- One sits at each end of a servo motor's magnet rotor. It keeps the magnets from sliding out and gives metal that can be removed to balance the rotor.
- Shaft seat: ground steel, 15.03 mm ± 0.004. At the rear it runs 4.3 mm past the rotor's core; in front a 20 mm shaft shoulder bears on the ring.
- Core 28 mm across; magnet ends lie between 14.05 and 16.7 mm from the axis.
- Must pass through a 35 mm stator bore during assembly.
- Must not carry magnetic flux from pole to pole.
- Rotor: 0.5 kg, 4000 rpm, grade G2.5, 100 K warmer than at assembly.
- 24,000 a year.

Steel would short the magnets at their ends, so the ring is brass. C360 turns and drills cleanly, and its density makes small holes count.

It is a plain ring, 33 mm across and 4 mm thick. Its flat face covers most of the magnets' depth, and it clears the stator bore by 1 mm a side.

The bore is reamed to 14.99 mm, 0.04 mm under the shaft, and the ring goes on hot. Brass grows more than steel: 15 × 9e-6 × 100 = 0.013 mm, so about 0.027 mm of grip is left in a hot rotor.

G2.5 at 4000 rpm allows 2.5/419 = 0.006 mm of offset, or 3 g mm for 0.5 kg, shared by two planes. A hole 3 mm across and 3 mm deep at 12 mm radius removes 2.2 g mm, most of that allowance, so holes are sized for each rotor. Edges have 0.3 mm chamfers.

The part in CadQuery (millimetres):

```python
"""Balance ring."""

import cadquery as cq

CORE_BORE = 15
BALANCE_D, BALANCE_T, BALANCE_EDGE = 33, 4, 0.3  # a ring at each end stops the magnets; drilled as each rotor needs, to G2.5 in two planes, and drawn without these holes
BALANCE_BORE = CORE_BORE - 0.01  # reamed under size: brass grows more than the shaft, and stays tight when the rotor is hot

result = (
    cq.Workplane("XY")
    .circle(BALANCE_D / 2)
    .circle(BALANCE_BORE / 2)
    .extrude(BALANCE_T)
    .edges("%CIRCLE")
    .chamfer(BALANCE_EDGE)
)
```
